Job: close the underside of a small servo, under the heads of the screws that hold its whole case together.

Heights run from the cover's outer face, x from the case centre.
- Case rim at 4 mm: 40.4 x 19.4 mm, with a lip 0.7 mm deep, set in 0.65 mm. The lip stops 3.5 mm from each screw's axis.
- Four 2 mm screws at x ±17.6, y ±7.1. Heads 3.8 mm across and 1.65 high bear at 2.2 mm and may not stand out.
- Circuit board 33.2 x 16.2 mm, its corners cut out to 2.5 mm from the screws' axes, underside at 3.4 mm, parts facing the cover.
- Motor at x = 10: its rear bearing, 4.5 mm across, ends at 3.2 mm. It must be caught if it comes loose, but never clamped.
- Soft cable relief in the end wall at negative x, 5.2 mm wide and 3.0 high. The case stops it at 6.6 mm; the cover must squeeze it to 2.6 mm. Just inside the wall its flange, 8.2 mm wide and 2 mm thick, its corners rounded to 1.9 mm, hangs down to 2.5 mm.
- The servo tilts, cable end first, through a 41 mm window; the relief stands 1.5 mm proud, up to 6.8 mm high.

The motor gives off 4 W at stall. 30,000 covers a year.

The screws press on this cover for life, next to a warm motor, so it needs a plastic that creeps little. I mould it in PBT-GF30, with 1.2 mm walls and 1.8 mm under the screw heads. The heads lie 0.55 mm deep in open corner pockets.

The window shapes the ends. Once the relief is through, a square bottom corner would make the longest line across the case √(40.4² + 6.8²) = 41.0 mm, which leaves almost no play. A 1.7 mm chamfer brings it to 40.7 mm. The hollow follows the chamfer, so the wall keeps its thickness.

A solid jaw in the end wall rises to the seam at 4 mm and closes the relief's opening to 2.6 mm. Ledges round the screw posts end 0.2 mm below the board. Behind the motor stands a ribbed cross that ends at 2.9 mm, which leaves 0.3 mm to the rear bearing.

The part in build123d (millimetres):

```python
"""Bottom cover."""

import math
from collections import namedtuple
from build123d import *

LENGTH, WIDTH, CORNER_R, EDGE_R = 40, 19, 1, 0.3  # at the upper seam
LOWER_SEAM = 4
UPPER_SEAM = 25
COVER_WALL = 1.2
CASE_WALL = 1.4
DRAFT = 1
DEEP_DRAFT = 0.6
SKIRT = 0.6
LIP_PLAY = 0.05
INSIDE_R = 0.4
ROOT_R = 0.3
SMALL_LEAD_IN = 0.15
REBATE_H = 0.9
REBATE_END = 0.2
END_CHAMFER = 1.7  # on the bottom's end edges, so that the servo tilts into a frame's 41 mm window
FLARE = (UPPER_SEAM - LOWER_SEAM) * math.tan(math.radians(DEEP_DRAFT))  # the middle case widens so much a side toward its open end
OUTPUT_X = -10
SCREW_X, SCREW_Y, SCREW_SEAT = 17.6, 7.1, 2.2
SCREW_HOLE = 2.4
POST_R, HEAD_POCKET_R, LEDGE_R = 2.1, 2.15, 3.1  # about each screw
SCREWS = [(sx * SCREW_X, sy * SCREW_Y) for sx in (-1, 1) for sy in (-1, 1)]
Mesh = namedtuple("Mesh", "module teeth tips thickness backlash gaps")
MESH_1 = Mesh(0.3, (10, 50), (3.84, 15.27), 0.55, 0.3, (0.4, 0.4))
MESH_4 = Mesh(0.5, (14, 30), (7.85, 15.8), 0.66, 0.1, (0.3, 0.3))
CENTRE_X = OUTPUT_X + MESH_4.module * sum(MESH_4.teeth) / 2
MOTOR_X = CENTRE_X + MESH_1.module * sum(MESH_1.teeth) / 2
DECK = 23.5
DECK_T = 1.4
UNDER_DECK = DECK - DECK_T
MOTOR_L = 17
MOTOR_BOSS_H = 1.4
MOTOR_SEAT_H = 0.5
MOTOR_BACKING, BACKING_GAP = (4, 0.8), 0.3  # a ribbed cross in the bottom cover stands clear behind its rear bearing
MOTOR_Z = UNDER_DECK - MOTOR_SEAT_H
BOARD_T = 1
BOARD_PLAY = 0.2
BOARD_TOP = MOTOR_Z - MOTOR_L - BOARD_PLAY
BOARD_Z = BOARD_TOP - BOARD_T
NOTCH = (5.2, 2.6)
RELIEF_X = -(LENGTH / 2 + FLARE - CASE_WALL / 2)


def up(z):
    return Plane.XY.offset(z)


def down(z):
    return Plane((0, 0, z), x_dir=(1, 0, 0), z_dir=(0, 0, -1))


def lean(height, degrees=DEEP_DRAFT):
    return height * math.tan(math.radians(degrees))


def at_height(solid, z):
    """The edges of a solid whose middle lies at height z."""
    return solid.edges().filter_by_position(Axis.Z, z - 0.01, z + 0.01)


def corners(plane, radius):
    """Four corner fields, each rounded about its screw and running out past both walls."""
    size = 4 * radius
    with BuildSketch(plane) as sketch:
        with GridLocations(2 * (SCREW_X + radius), 2 * (SCREW_Y + radius), 2, 2):
            RectangleRounded(size, size, radius)
    return sketch.sketch


def drafted(sketch, height, angle):
    """A sketch drawn along its normal, with walls that lean in by angle."""
    with BuildPart() as solid:
        for face in sketch.faces():
            with BuildPart() as one:
                extrude(face, height)
                if angle:
                    draft(one.faces().filter_by(Axis.Z, reverse=True), Plane(face), angle)
    return solid.part


def prism(plane, height, inset=0.0, angle=0, posts=None):
    """The case's outline, set in by inset and drawn from plane; with posts, less a corner post of that radius round each screw."""
    with BuildPart() as solid:
        with BuildSketch(plane, mode=Mode.PRIVATE) as outline:
            RectangleRounded(LENGTH - 2 * inset, WIDTH - 2 * inset, max(CORNER_R - inset, INSIDE_R))
        add(drafted(outline.sketch, height, angle))
        if posts:
            far_end = (down if plane.z_dir.Z > 0 else up)(plane.offset(height).origin.Z)
            add(drafted(corners(far_end, posts + lean(height, angle)), height, angle), mode=Mode.SUBTRACT)
    return solid.part


def room(plane, height, inset, angle, posts):
    """The hollow of a case part, open at plane, with its inside corners rounded."""
    with BuildPart() as hollow:
        add(prism(plane, height, inset, angle, posts))
        middle, far_end = (plane.offset(share * height).origin.Z for share in (0.5, 1))
        fillet([edge for edge in at_height(hollow, middle) if abs(abs(edge.center().X) - SCREW_X) > ROOT_R and abs(abs(edge.center().Y) - SCREW_Y) > ROOT_R], INSIDE_R)
        fillet(at_height(hollow, far_end), ROOT_R)
    return hollow.part


def turned(points):
    """A solid of revolution about z from its (radius, z) profile."""
    with BuildPart() as solid:
        with BuildSketch(Plane.XZ):
            Polygon(*points, align=None)
        revolve(axis=Axis.Z)
    return solid.part


def socket(d, mouth, floor, lead_in=SMALL_LEAD_IN, angle=0):
    """The room of a round hole from z = mouth to z = floor, with its lead-in."""
    inward = math.copysign(lead_in, floor - mouth)
    return turned([(0, mouth), (d / 2 + lead_in, mouth), (d / 2, mouth + inward), (d / 2 - lean(abs(floor - mouth), angle), floor), (0, floor)])


def end_wedges(depth=0.0):
    """What the chamfers take off the bottom's two ends; depth moves their faces into the wall."""
    start = LENGTH / 2 + FLARE - END_CHAMFER - depth * math.sqrt(2)
    with BuildPart() as wedges:
        with BuildSketch(Plane.XZ):
            Polygon((start, 0), (start + LOWER_SEAM, 0), (start + LOWER_SEAM, LOWER_SEAM), align=None)
            mirror(about=Plane.YZ)
        extrude(amount=WIDTH, both=True)
    return wedges.part


with BuildPart() as cover:
    add(prism(down(LOWER_SEAM), LOWER_SEAM, -FLARE, DRAFT))
    fillet(cover.edges().group_by(Axis.Z)[0], 2 * EDGE_R)
    add(end_wedges(), mode=Mode.SUBTRACT)
    # hollow, with a ledge for the board round each post, and the step for the lip
    with BuildPart(mode=Mode.SUBTRACT):
        add(room(down(LOWER_SEAM), LOWER_SEAM - COVER_WALL, COVER_WALL - FLARE, DRAFT, LEDGE_R))
        add(end_wedges(COVER_WALL), mode=Mode.SUBTRACT)
    add(prism(down(LOWER_SEAM), REBATE_H, SKIRT - FLARE, posts=LEDGE_R + REBATE_END), mode=Mode.SUBTRACT)
    add(prism(down(LOWER_SEAM), LOWER_SEAM - BOARD_Z + BOARD_PLAY, COVER_WALL - FLARE - 2 * LIP_PLAY, posts=POST_R), mode=Mode.SUBTRACT)
    # the jaw that squeezes the strain relief, and the cross behind the motor
    with BuildSketch(up(END_CHAMFER)):
        with Locations((RELIEF_X + CASE_WALL / 2, 0)):
            Rectangle(CASE_WALL - SKIRT / 2, NOTCH[0], align=(Align.MAX, Align.CENTER))
    extrude(amount=LOWER_SEAM - END_CHAMFER)
    with BuildSketch(up(COVER_WALL)):
        with Locations((MOTOR_X, 0)):
            Rectangle(*MOTOR_BACKING)
            Rectangle(*MOTOR_BACKING, rotation=90)
    extrude(amount=MOTOR_Z - MOTOR_L - MOTOR_BOSS_H - BACKING_GAP - COVER_WALL)
    # the screw heads lie in open corner pockets
    add(drafted(corners(up(0), HEAD_POCKET_R), SCREW_SEAT, DRAFT), mode=Mode.SUBTRACT)
    with Locations(*SCREWS):
        add(socket(SCREW_HOLE, SCREW_SEAT, LOWER_SEAM), mode=Mode.SUBTRACT)

result = cover.part
```
